Air and dirt pass from a robot vacuum's roller housing into its removable bin through a port 70 x 12.5 mm with 1 mm corners, and the joint between the two must not leak at 1,200 Pa. The housing's face round the port is 3 mm wide and upright; the bin's wall faces it with a gap of 2.05 mm at the top edge and 2.4 mm at the bottom, and the bin may sit up to 0.4 mm farther away. Each time the owner empties it, the bin slides up and down past the joint, with a bevelled foot; the robot is built 60,000 times a year.

The gap is uneven, changes with the bin's play and is wiped at every emptying. A soft seal that stays on the housing copes with all three, so I use foam, glued to the housing's face.

Thickness is the real choice. At 3 mm the foam is squeezed by about a quarter in the middle of the gap. In the worst case, at the bottom edge with the bin 0.4 mm away, the gap is 2.8 mm and the foam still touches. At 2.5 mm it would leak there. Much thicker foam would drag on the bin and tend to roll as the bin comes down.

The ring follows the port, 70 x 12.5 mm inside, and covers the full 3 mm of the face, so it is 76 x 18.5 mm outside. Rounded outer corners leave no tip for the bin's foot to lift. A steel-rule die cuts it from sheet in one stroke.

The part in build123d (millimetres):

```python
"""Throat gasket."""

from collections import namedtuple
from build123d import *

DRAFT = 1.0
THROAT = (70, 12.5)
PORT_WALL = 3
GASKET_T = 3
Via = namedtuple("Via", "x y")  # a point that an arc passes between its two neighbours
Knee = namedtuple("Knee", "x y")  # a corner that a parabola blends from one neighbour to the other


def outline(*points, r=0):
    """A closed outline of lines and arcs, its corners rounded by r."""
    with BuildSketch() as sketch:
        with BuildLine():
            for k, point in enumerate(points):
                ahead = points[(k + 1) % len(points)]
                if isinstance(point, Via):
                    ThreePointArc(points[k - 1], tuple(point), ahead)
                elif isinstance(point, Knee):
                    Bezier(points[k - 1], tuple(point), ahead)
                elif not isinstance(ahead, (Via, Knee)):
                    Line(point, ahead)
        make_face()
        if r:
            fillet(sketch.vertices(), r)
    return sketch.sketch


def slab(x0, x1, y0, y1, r=0):
    return outline((x0, y0), (x1, y0), (x1, y1), (x0, y1), r=r)


def rectangle(size, at=(0, 0), r=0, grow=0):
    w, h = size[0] / 2 + grow, size[1] / 2 + grow
    return slab(at[0] - w, at[0] + w, at[1] - h, at[1] + h, r)


def prism(sketch, z0, z1, draft=DRAFT, mode=Mode.ADD, on=Plane.XY):
    """Extrudes the sketch from z0 to z1, narrowing on the way by the draft."""
    way = (0, 0, 1 if z1 > z0 else -1)
    solids = extrude(Pos(0, 0, z0) * sketch, abs(z1 - z0), dir=way, mode=Mode.PRIVATE).solids()
    if draft:
        solids = [s.draft([f for f in s.faces() if abs(f.normal_at().Z) < 1e-6], Plane((0, 0, z0), z_dir=way), draft) for s in solids]
    add([on.location * s for s in solids], mode=mode)


def flat_piece(sketch, thickness):
    with BuildPart() as piece:
        prism(sketch, 0, thickness, 0)
    return piece.part


size = THROAT

result = flat_piece(rectangle(size, r=1 + PORT_WALL, grow=PORT_WALL) - rectangle(size, r=1), GASKET_T)
```
